Pan and tilt on an underwater camera head are set by hand and held by friction. This part sits between the flange and the boss of each swivel; in the pan the boss turns, in the tilt the flange. Both faces are aluminium, 80 mm across; the flange's is bare and the boss's is anodised.

The flange has a centring step 47.7 mm in diameter and 1.5 mm high. An 8 mm dowel stands out of it, 31.5 mm from the axis, and must pass. Springs press the stack with 950 N. Two such friction faces together have to hold 15 N m, so this one owes 7.5 N m. It should start to move without a jerk and behave the same wet or dry. The head is turned slowly, a few times per dive. Ten a year.

At 950 N and a mean radius of 31.5 mm, 7.5 N m needs a friction coefficient of 7.5 / (950 × 0.0315) = 0.25. Acetal would be too slippery for that. I choose phenolic laminate, which grips better, does not corrode and is kind to the aluminium faces. Its friction in sea water still has to be tested.

The ring is 78 mm outside, just inside the 80 mm faces, with a 48 mm bore that centres on the 47.7 mm step. Pressure is only 950 / 2900 mm² = 0.33 MPa, so wear will be slow.

It is milled from 2 mm sheet. That stands 0.5 mm above the step, so the boss never touches metal. An 8.4 mm hole lets the dowel through and ties the washer to the flange, so that it slips on the boss.

CAD program (CadQuery, mm):

```python
"""Friction washer. A slip washer with a hole for the swivel hub's dowel."""

import cadquery as cq

DOWEL = 8
SWIVEL_D = 80
FRICTION_T = 2
FRICTION_BORE = 48
SWIVEL_DOWEL = 31.5


def make_slip_washer():
    return (
        cq.Workplane("XY")
        .circle((SWIVEL_D - 2) / 2)
        .circle(FRICTION_BORE / 2)
        .extrude(FRICTION_T)
    )


washer = (
    make_slip_washer()
    .copyWorkplane(cq.Workplane("XY", origin=(0, 0, FRICTION_T)))
    .pushPoints([(SWIVEL_DOWEL, 0)])
    .hole(DOWEL + 0.4, FRICTION_T)
)

result = washer
```
